- Shelf that carries the moving end of a drag chain on a robot's head.
- Datum: the head's flat rear wall, at the height of the chain's underside; x across, y rearward, z up.
- Head wall: M3 threads at x ±8, z -16.
- Chain: 38 wide, from y 5 to 43. Its foot takes M3 screws from above at x 0, y 13 and 35; they reach 3 mm below the foot's seat.
- The chain is fitted after the head is built; nobody should have to hold nuts under the shelf.
- Load: a few newtons of chain, leads and tubes, reversing with the head at 3 m/s².
- Free space below the shelf: 60 mm.
- Make 400 a year.

The chain's load is slight; what sets the thickness is its screws. Nobody is to hold nuts below, so the shelf is tapped. In 3 mm sheet an M3 thread has six turns, and the screws reach just that far.

The form is a plain angle with one bend, 30 mm wide. The shelf runs 45 mm back, 2 mm past the chain's far side. The leg drops 24 mm against the head. Its two holes lie 16 mm down, clear of the bend, whose inside radius is 3 mm.

I chose 5052 because it bends at that radius without cracking and adds little mass to the head. Blank and clearance holes are laser-cut; the two threads follow in a jig. It is small enough to tumble before powder coating.

The part in CadQuery (millimetres):

```python
"""Chain bracket. The shelf under the drag chain's moving end"""

import cadquery as cq

CLEARANCE = {2: 2.4, 3: 3.4, 4: 4.5, 5: 5.5, 6: 6.6, 8: 9}
CHAIN_Y = 433
CHAIN_SCREW_Y = 11
Z_BED_Y = 342
HOOD_REAR = -67
CHAIN_BRACKET, CHAIN_BRACKET_T, CHAIN_BRACKET_SCREWS = (30, 45, 24), 3, [(-8, -16), (8, -16)]


def about(size, middle=0):
    """The two ends of a size that lies about its middle."""
    return middle - size / 2, middle + size / 2


CHAIN_SHELF_Y = Z_BED_Y - HOOD_REAR

width, reach, drop = CHAIN_BRACKET
t = CHAIN_BRACKET_T

bracket = (
    cq.Workplane("YZ")
    .polyline([(reach, 0), (0, 0), (0, -drop), (t, -drop), (t, -t), (reach, -t)])
    .close()
    .extrude(width / 2, both=True)
    # the inside radius is t
    .edges(cq.selectors.NearestToPointSelector((0, t, -t)))
    .fillet(t)
    .edges("|X and <Y and >Z")
    .fillet(2 * t)
)

bracket = (
    bracket.copyWorkplane(cq.Workplane("XZ"))
    .pushPoints(CHAIN_BRACKET_SCREWS)
    .hole(CLEARANCE[3], t)
    .copyWorkplane(cq.Workplane("XY"))
    .pushPoints([(0, y - CHAIN_SHELF_Y) for y in about(2 * CHAIN_SCREW_Y, CHAIN_Y)])
    .hole(3, t)
)

result = bracket
```
